- Closes the top of a drone's battery tray over lithium cells and live 44.4 V leads. 100 a year.
- Datum: the tray's front edge and centreline.
- The tray is aluminium, open 86 mm wide, with flat flanges 0.8 mm thick and 102 mm over their edges. Their front corners are cut back 3 mm over a length of 8 mm.
- Flanges and cover run together in rails whose groove is 2.4 mm high and needs 0.8 mm of play.
- Caps close the tray's ends. Each takes two 2.9 mm tapping screws, 30 mm either side of the centreline, at 7 and 424 mm.
- A spring catch begins at 434 mm and must stay free.
- Two soft foam strips between cover and cells are squeezed from 8 to 6 mm.
- Must not feed a fire. Frost to summer sun, and warm cells.

Live leads lie just below, so the cover has to insulate, and a lithium pack calls for a flame-retardant grade: PC V0 sheet. The rail's groove settles the thickness: 2.4 - 0.8 of play - 0.8 of flange leaves 0.8 mm for sheet and glue together. The glue needs 0.3 mm of that, so the sheet is 0.5 mm thick.

It is a flat plate, 102 x 432 mm, cut on a router in one pass; a laser would char the edges of polycarbonate. It covers the flanges to their edges, so both slide as one, and its front corners are cut like the tray's to find the rails. It ends 2 mm short of the catch.

Polycarbonate grows more than aluminium, by about 45 millionths per degree. Over the 417 mm between the screws, 30 degrees make 0.56 mm. The four holes are therefore slots, 4.2 x 3.2 mm, lying lengthwise. Along the flanges no screw head would pass the rails, so an elastic glue holds the cover there and lets it creep with temperature. To give 0.28 mm at each end, the glue has to lie about 0.3 mm thick. Under a sheet of 0.8 mm, that would leave 0.5 mm of play in the rails, 0.3 mm too little; with 0.5 mm sheet the play is 2.4 - 0.8 - 0.3 - 0.5 = 0.8 mm. A jig holds flange, glue and sheet to 1.6 mm together while the glue sets. The glue also lifts the cover, which alone leaves the foam strips at 6.3 mm, 0.3 mm short of the brief. And the thin sheet bows, as it has only a quarter of the stiffness of 0.8 mm: soft foam that presses with 3 kPa at 6 mm lifts it by about 0.8 mm more, so the strips are squeezed only to about 7 mm, 1 mm short of the brief. If the cells prove loose in a first pack, a second layer of the sheet, 88 mm wide and glued on top between the rails and between the screws, makes the cover eight times as stiff there. Thin sheet burns more easily, so its grade must be rated V0 at 0.5 mm, not only at a greater thickness.

The model, in FreeCAD:

```python
"""Battery cover. The tray's front edge lies at y = -172, its centreline at x = 0, and the cover's underside at z = 0."""

import FreeCAD as App
import Part
from FreeCAD import Vector

TAPPING_CLEAR = 3.2
COVER_SHEET = 0.5  # leaves room in the rails for 0.3 of elastic glue on the flanges
PACK_FLANGE = 102
PACK_FRONT = -174
CAP_WALL = 2
FLANGE_NOSE = (3, 8)
TRAY_FRONT = PACK_FRONT + CAP_WALL
COVER_BACK = 260
CAP_SCREW_Y = (-165, 252)
CAP_TOP_X = 30
SIDES = (1, -1)


def both(points):
    """Points of the right half with their mirror images."""
    return [(side * x, *rest) for side in SIDES for x, *rest in points]


def flange_noses():
    """What is cut from the front corners of flanges and cover, so that they find the rails."""
    x, (wide, long) = PACK_FLANGE / 2, FLANGE_NOSE
    corner = Part.makePolygon([
        Vector(x - wide, TRAY_FRONT, 0),
        Vector(x, TRAY_FRONT, 0),
        Vector(x, TRAY_FRONT + long, 0),
        Vector(x - wide, TRAY_FRONT, 0),
    ])
    nose = Part.Face(corner).extrude(Vector(0, 0, COVER_SHEET))
    return [nose, nose.mirror(Vector(0, 0, 0), Vector(1, 0, 0))]


def slot(x, y, length, width):
    """Slot along y through the sheet, with its overall length."""
    r, h = width / 2, (length - width) / 2
    outline = Part.Wire([
        Part.LineSegment(Vector(x + r, y - h, 0), Vector(x + r, y + h, 0)).toShape(),
        Part.Arc(Vector(x + r, y + h, 0), Vector(x, y + h + r, 0), Vector(x - r, y + h, 0)).toShape(),
        Part.LineSegment(Vector(x - r, y + h, 0), Vector(x - r, y - h, 0)).toShape(),
        Part.Arc(Vector(x - r, y - h, 0), Vector(x, y - h - r, 0), Vector(x + r, y - h, 0)).toShape(),
    ])
    return Part.Face(outline).extrude(Vector(0, 0, COVER_SHEET))


cover = Part.makeBox(PACK_FLANGE, COVER_BACK - TRAY_FRONT, COVER_SHEET, Vector(-PACK_FLANGE / 2, TRAY_FRONT, 0))
# only the back corners are round, the noses take the front ones
back_corners = [
    e for e in cover.Edges
    if e.BoundBox.ZLength > COVER_SHEET / 2 and e.CenterOfMass.y > COVER_BACK - 1
]
cover = cover.makeFillet(2, back_corners)
slots = [
    slot(x, y, TAPPING_CLEAR + 1, TAPPING_CLEAR)  # the plastic grows more than the tray when warm
    for x, y in both([(CAP_TOP_X, y) for y in CAP_SCREW_Y])
]
cover = cover.cut(flange_noses() + slots)

result = cover
Part.show(result)
```
